- Hollow journal on which one side of a robot's wrist swings, ±115°. A drive shaft runs through it at up to 3,000 rpm.
- Datum: the flat side of the wrist's body, outward positive.
- Body: 62 mm bore, 15 mm deep; six M4 threads on a 75 mm circle; an O-ring lies in a recess round the bore.
- Swing bearing: 45 × 68 × 12 mm, from +14 to +26.
- Drive shaft: 15 mm, in two ball bearings 32 mm outside and 9 mm wide, their outer faces at −16 and about +34. A 20 × 28 × 6 mm shaft seal between them, on a 20 mm spacer sleeve round the shaft, keeps the wrist's grease in.
- It is fitted from outside, through an 86 mm bore.
- Load on the swing bearing: 2.1 kN, from any side.
- Yearly number: 300.

Everything here is round and shares one axis, so it is turned from C45 bar, and the three bearing seats are ground. Each seat ends at its shoulder in a relief groove, 2 mm wide and 0.3 mm deep. Without it the wheel would meet a sharp inner corner, which it can't grind, and a corner left rounder than a ring's own edge, 0.3 mm on the shaft's bearings, can hold the ring off its shoulder.

The 83 mm flange is as wide as the 86 mm bore comfortably lets through, and it holds the M4 heads on their 75 mm circle. A 16 mm long pilot, 0.04 mm under the bore, takes the side load, so the screws only clamp.

Outside the flange a 50 mm shoulder locates the swing bearing on its 45 mm seat. The load acts 6 mm from that shoulder: 2,100 × 6 / 7,240 = 1.7 MPa in the hollow section under the relief groove, so stiffness and seats set the sizes, not strength.

Inside, a 28 mm land separates the two 32 mm seats. It stops the first outer ring, and its bore is the seat of the shaft seal. That saves a separate seal carrier.

The part in CadQuery (millimetres):

```python
"""Trunnion. z = 0 is its inner end and +Z points outward; the flat side of the wrist's body lies at z = 16."""

import cadquery as cq

CLEARANCE = {3: 3.4, 4: 4.5, 5: 5.5, 6: 6.6, 8: 9, 10: 11, 12: 13.5, 16: 18}
LEAD_IN = 0.5
SLIP = 0.04  # comes off every pilot
BOND = 0.02  # outer rings slide into their seats, and retaining compound sets round them with no load on the balls

SHAFT_BEARING = (15, 32, 9)
SHAFT_SEAL = (20, 28, 6)
RELIEF = (2, 0.3)  # width and depth of the groove at each bearing seat's shoulder, where the grinding wheel runs out

# (diameter, z where it ends), from z = 0 up
OUTSIDE = ((62 - SLIP, 16), (83, 23), (50, 30), (45.01 - 2 * RELIEF[1], 30 + RELIEF[0]), (45.01, 50))
INSIDE = (
    (SHAFT_BEARING[1] + BOND, 9 - RELIEF[0]),
    (SHAFT_BEARING[1] + BOND + 2 * RELIEF[1], 9),
    (SHAFT_SEAL[1], 41),
    (SHAFT_BEARING[1] + BOND + 2 * RELIEF[1], 41 + RELIEF[0]),
    (SHAFT_BEARING[1] + BOND, 50),
)


def stepped(steps, hollow=False, start=0):
    """(radius, z) along a stepped shaft or bore, with a lead-in on every edge that stands out."""
    way, points = (1 if hollow else -1), []
    for k, (d, end) in enumerate(steps):
        stands_out = [not 0 <= n < len(steps) or way * (steps[n][0] - d) > 3 * LEAD_IN for n in (k - 1, k + 1)]
        points += [(d / 2 + way * LEAD_IN, start), (d / 2, start + LEAD_IN)] if stands_out[0] else [(d / 2, start)]
        points += [(d / 2, end - LEAD_IN), (d / 2 + way * LEAD_IN, end)] if stands_out[1] else [(d / 2, end)]
        start = end
    return points


piece = (
    cq.Workplane("XZ")
    .polyline(stepped(OUTSIDE) + stepped(INSIDE, hollow=True)[::-1])
    .close()
    .revolve(360, (0, 0, 0), (0, 1, 0))
)

# Clearance holes
trunnion_bolts = (
    cq.Workplane("XY", origin=(0, 0, 16))
    .polarArray(75 / 2, 30, 360, 6)
    .circle(CLEARANCE[4] / 2)
    .extrude(7)
)

result = piece.cut(trunnion_bolts)
```
